A therapist presses this direction key with a thumb, often without looking, on an indoor hand controller; 200 are needed a year. The key works through a 2 mm panel, in an arrow-shaped opening 12.6 mm wide and 10.9 mm long, whose flat back lies 4.8 mm behind the opening's origin. It presses a switch with a 3 mm plunger, centred under that origin, 11.8 mm below the panel's outer face. The key must not fall out or rattle noticeably, and behind it the next key begins 5.9 mm from the origin.

Thumb feel and a clean edge matter on so small a piece, so it is printed in resin, in its final colour.

The cap follows the opening with 0.3 mm of clearance. It stands 2.5 mm above the panel, where a thumb finds its shape, and its top edge is rounded by 0.9 mm.

A flange 1.2 mm thick, 0.9 to 1.4 mm wider than the cap on every side, sits behind the panel and keeps the key in. It has 0.4 mm of play to the panel, so the panel never presses the switch by itself. At the back it ends 5.5 mm from the origin, short of the next key's flange. The key goes in from inside, before the switches close it in.

A central 4 mm stem reaches down to the plunger. It is wider than the plunger, so contact survives a little sideways play.

The part in CadQuery (millimetres):

```python
"""Grey arrow key. The opening's origin is at x = y = 0, the arrow points to +x, and the panel's outer face is at z = 13."""

import cadquery as cq

CONTROLLER_HALF = 13

KEY_FOOT = 1.2


def arrow_key_section(start, end, more=0):
    return (
        cq.Workplane("XY", origin=(0, 0, start))
        .polyline([
            (-4.5 - more, -6 - more),
            (2 + more / 2, -6 - more),
            (6.5 + more, 0),
            (2 + more / 2, 6 + more),
            (-4.5 - more, 6 + more),
        ])
        .close()
        .extrude(end - start)
        .edges("|Z and (not <X) and (not >X)").fillet(4)
        .edges("|Z and >X").fillet(3)
        .edges("|Z and <X").fillet(1)
    )


def key_cap():
    """Stands on its switch, and is kept in by its flange, with 0.4 of play."""
    key = (
        arrow_key_section(CONTROLLER_HALF - 3, CONTROLLER_HALF + 2.5)
        .faces(">Z").edges().fillet(0.9)
    )
    flange = arrow_key_section(CONTROLLER_HALF - 3.6, CONTROLLER_HALF - 2.4, 1)
    stem = (
        cq.Workplane("XY", origin=(0, 0, KEY_FOOT))
        .circle(4 / 2)
        .extrude(CONTROLLER_HALF - 3 - KEY_FOOT)
    )
    return key.union(flange).union(stem)


result = key_cap()
```
